At the right rear of a robot's lower deck we want the power switch, the charging socket and an infrared receiver on one bracket, held by screws that are already there.

From the centre line (x, left positive) and the deck's front edge (y), in mm:
- Shared screws: M3 at (-40, 150), M2 at (±7, 148), all with nuts on top.
- The deck is 100 x 160; another lies 30 above it.
- Switch: 6 mm bush, case 13.2 x 7.9. The lever throws level and must reach past the deck's right side; its tip is about 19 from the case's front.
- Socket: 8 mm neck, 10.2 flange 1.5 thick, flush with the deck's rear edge.
- Receiver board: one M3 hole, 16 left of centre and 9.5 up, facing back.
- A battery box reaches back to y 131 and leaves to the right.

A thumb may push the switch or the charging plug with 30 N. Yearly need: one.

Three things face two ways, so I use one flat foot with three legs bent up, laser-cut from 1.5 mm 5052 aluminium. The foot has an ear round the M3 screw and an 8 mm wide arm across the two M2 screws. The M2 holes are 2.4 mm, because two separate screw patterns must agree.

The switch's leg is 11 mm wide and stands between the battery box and the M3 nut, centred on y 139. Its outer face at x -37.5 puts the lever's tip about 5 mm outside the deck. The 6.2 mm hole is 20 mm up. A 30 N thumb there gives 30 × 19.25 / 4.1 mm³ = 140 MPa, below the sheet's yield of about 190; 1 mm sheet would bend.

The socket's leg is 14 mm wide, with an 8.2 mm hole 12 mm up. Its face lies at y 158.5, so the 1.5 mm flange ends flush with the deck.

The receiver's leg is 7 mm wide and 13.5 high, at the end of the arm.

The model, in CadQuery:

```python
"""Switch bracket.

The origin lies on the deck's top at x -37.5, y 158.5 of the brief, where the outer faces of the switch's and the socket's legs
would meet. The axes point the same way as the brief's, with z up.
"""

import math
import cadquery as cq

DECK_W, DECK_L = 100, 160
M3_HOLE = 3.2
PILLAR_INSET = 10
CASTER_Y = 148
CASTER_BOLTS = 14
BEND_R = 1
ANGLE_R = 2.5  # round corners of the foot and the legs
PANEL_AT, PANEL_T, PANEL_FOOT = (-37.5, 158.5), 1.5, (12.5, 25)  # where its two outer faces would meet
PANEL_EAR, PANEL_ARM_W, PANEL_M2_HOLE = 4, 8, 2.4  # round the M3 screw; across the M2 nuts
SWITCH_W, SWITCH_LEG, SWITCH_Z = 11, 26, 20  # the lever throws level and stands out of the deck's side
CHARGE_W, CHARGE_LEG, CHARGE_Z = 14, 19, 12  # the socket's face is flush with the deck's rear edge
REMOTE_W, REMOTE_LEG, REMOTE_Z = 7, 13.5, 9.5
REMOTE_X = 16
REMOTE_Y = 155
SWITCH_BUSH_D = 6
CHARGE_D = 8
SIDES = (1, -1)
PILLARS = [(s * (DECK_W / 2 - PILLAR_INSET), y) for y in (PILLAR_INSET, DECK_L - PILLAR_INSET) for s in SIDES]
CASTER_HOLES = [(s * CASTER_BOLTS / 2, CASTER_Y) for s in SIDES]
PANEL_PILLAR = PILLARS[3]


def bend_start(thick):
    """How far from the outside corner the flat ends."""
    return (BEND_R + 1) * thick


def bent_leg(width, leg, thick, corner, hole_z, hole_d):
    """A leg with its bend. The outside corner lies along x, and the foot follows toward +y."""
    start = bend_start(thick)
    outer_mid = start - start * math.sqrt(0.5)
    inner_mid = start - BEND_R * thick * math.sqrt(0.5)
    return (
        cq.Workplane("YZ")
        .moveTo(start, 0)
        .threePointArc((outer_mid, outer_mid), (0, start))
        .lineTo(0, leg)
        .lineTo(thick, leg)
        .lineTo(thick, start)
        .threePointArc((inner_mid, inner_mid), (start, thick))
        .close()
        .extrude(width / 2, both=True)
        .edges("|Y and >Z")
        .fillet(corner)
        .faces("<Y")
        .workplane(origin=(0, 0, hole_z))
        .hole(hole_d)
    )


SWITCH_Y, CHARGE_X = SWITCH_W / 2 - PANEL_FOOT[1], PANEL_FOOT[0] + CHARGE_W / 2
SWITCH_HOLE, CHARGE_HOLE = SWITCH_BUSH_D + 0.2, CHARGE_D + 0.2
EAR_AT, REMOTE_AT, *PANEL_M2 = [(x - PANEL_AT[0], y - PANEL_AT[1]) for x, y in (PANEL_PILLAR, (REMOTE_X, REMOTE_Y), *CASTER_HOLES)]


def panel_corners():
    """The switch bracket's foot, clockwise from the socket's leg: x, y and radius. The legs stand on its 1st, 4th and 9th edge."""
    start = bend_start(PANEL_T)
    charge, rear, front = PANEL_FOOT[0], -start, -PANEL_FOOT[1]
    arm, arm_end = REMOTE_AT[1] - start, REMOTE_AT[0] + REMOTE_W / 2
    ear_x, ear_y, switch = EAR_AT[0] - PANEL_EAR, EAR_AT[1] - PANEL_EAR, front + SWITCH_W
    return [(charge, rear, 0), (charge + CHARGE_W, rear, 0), (charge + CHARGE_W, arm, 0), (arm_end - REMOTE_W, arm, 0), (arm_end, arm, 0),
            (arm_end, arm - PANEL_ARM_W, ANGLE_R), (charge, arm - PANEL_ARM_W, 0), (charge, front, ANGLE_R), (start, front, 0), (start, switch, 0),
            (start + PANEL_T, switch, 0), (start + PANEL_T, ear_y, 0), (ear_x, ear_y, ANGLE_R), (ear_x, rear, ANGLE_R)]


def flat_foot(corners, thick):
    foot = cq.Workplane("XY").polyline([corner[:2] for corner in corners]).close().extrude(thick)
    for x, y, radius in corners:
        if radius:
            foot = foot.edges("|Z").edges(cq.selectors.NearestToPointSelector((x, y, thick / 2))).fillet(radius)
    return foot


foot = (
    flat_foot(panel_corners(), PANEL_T)
    .faces(">Z")
    .workplane(origin=(0, 0, PANEL_T))
    .pushPoints([EAR_AT])
    .hole(M3_HOLE)
    .pushPoints(PANEL_M2)
    .hole(PANEL_M2_HOLE)
)
switch_leg = (
    bent_leg(SWITCH_W, SWITCH_LEG, PANEL_T, ANGLE_R, SWITCH_Z, SWITCH_HOLE)
    .rotate((0, 0, 0), (0, 0, 1), -90)
    .translate((0, SWITCH_Y, 0))
)
charge_leg = (
    bent_leg(CHARGE_W, CHARGE_LEG, PANEL_T, ANGLE_R, CHARGE_Z, CHARGE_HOLE)
    .rotate((0, 0, 0), (0, 0, 1), 180)
    .translate((CHARGE_X, 0, 0))
)
remote_leg = (
    bent_leg(REMOTE_W, REMOTE_LEG, PANEL_T, ANGLE_R, REMOTE_Z, M3_HOLE)
    .rotate((0, 0, 0), (0, 0, 1), 180)
    .translate((*REMOTE_AT, 0))
)

result = foot.union(switch_leg).union(charge_leg).union(remote_leg)
```
